The lid of a moulding machine's 610 x 610 mm oil tank also carries the hydraulics, and rests on side walls 590 mm apart inside, 70 mm above the oil. From the middle of its front edge (right, back), a 47 kg pump unit hangs into the oil at (125, 422) from a 272 x 346 mm plate, on a gasket open 222 x 294 mm inside, with M8 screws 124.5 mm to either side at -161, -40 and +161 mm; a 65 kg valve block, 135 mm square, stands at (-147.5, 177.5) with M10 threads in its underside at ±52 mm and an 18 mm plug head under it at (-36, +16) from its middle. A G1 filler screws in at (60, 65), a return filter's 106 mm cover must lie flush at (-218, 530), and two 40 mm posts stand on the rear corners; 300 a year are needed.

Everything on this lid has to be held without nuts in the oil space, so the plate must be thick enough to thread. I use 10 mm S235, laser-cut flat and welded to the tank.

- **Strength.** Suppose only the strip under the valve block carried it, as a load at mid-span: 640 N x 590/4 mm / (113 x 10²/6) mm³ is about 50 N/mm².
- **Pump opening, 222 x 294 mm.** It matches the gasket, with corners of 15 mm radius. The six M8 threads may run right through, because the oil stands 70 mm lower.
- **Valve block.** Four 11 mm holes take screws from below, put in through the pump opening before the pump is fitted. A 24 mm hole clears the plug's head.
- **Filter hole, 106.5 mm.** The cover drops into the plate's thickness and seals on a ring welded underneath.
- **Filler.** Its G1 thread is cut straight into the plate.

The lid covers the side walls' top edges, so the rear posts stand over them.

The model, in OpenSCAD:

```openscad
// Tank top.

$fn = 192;

SIDES = [-1, 1];
DEBURR = 0.3;  // the edges of plates, panels and castings that are too large to tumble are broken by this much
G1 = 33.25;
CLEAR_10 = 11;  // ISO 273

FRAME_X = 305;
FRAME_END = 1090;
TANK_Y = 480;
TANK_T = 10;
TANK_L = FRAME_END - TANK_Y;
FILTER_COVER_D = 106;
RETURN_AT = [-218, 1010];
FILLER_AT = [60, 545];
MOTOR_X = 125;
LID_Y = 902;
HATCH = [222, 294];
HATCH_R = 15;
LID_SCREWS = [for (s = SIDES, y = [-161, -40, 161]) [s * 124.5, y]];
MANIFOLD_AT = [-147.5, 657.5];
MANIFOLD_SCREWS = [for (v = SIDES, u = SIDES) [u * 52, v * 52]];
PUMP_WAY = [-36, 16];
edge = DEBURR;
eps = 0.01;

// A plate from z = -t to 0 with all its long edges broken.
module plate(x, y, t) {
    hull() {
        translate([-x, 0, edge - t])
            cube([2 * x, y, t - 2 * edge]);
        translate([edge - x, edge, -t])
            cube([2 * (x - edge), y - 2 * edge, t]);
    }
}

// A block with rounded upright edges, whose radius goes from r1 to r2.
module rounded(size, r, h, r1, r2) {
    hull()
        for (u = SIDES, v = SIDES)
            translate([u * (size[0] / 2 - r), v * (size[1] / 2 - r), 0])
                cylinder(h = h, r1 = r1, r2 = r2);
}

// Cutter for a rounded opening, with its edges broken on both faces of the plate.
module opening(size, r, t) {
    translate([0, 0, -t - eps])
        rounded(size, r, t + 2 * eps, r, r);
    translate([0, 0, -t / 2])
        for (m = [0, 1])
            mirror([0, 0, m])
                translate([0, 0, t / 2 - edge])
                    rounded(size, r, edge + eps, r, r + edge + eps);
}

// Through holes of diameter d.
module drill(places, d) {
    for (p = places)
        translate([p[0], p[1], -TANK_T - eps])
            cylinder(h = TANK_T + 2 * eps, d = d);
}

difference() {
    plate(FRAME_X, TANK_L, TANK_T);

    translate([0, -TANK_Y, 0]) {
        translate([MOTOR_X, LID_Y, 0]) {
            opening(HATCH, HATCH_R, TANK_T);
            drill(LID_SCREWS, 8);
        }
        drill([FILLER_AT], G1);
        drill([RETURN_AT], FILTER_COVER_D + 0.5);
        translate(MANIFOLD_AT) {
            drill(MANIFOLD_SCREWS, CLEAR_10);
            drill([PUMP_WAY], 24);
        }
    }
}
```
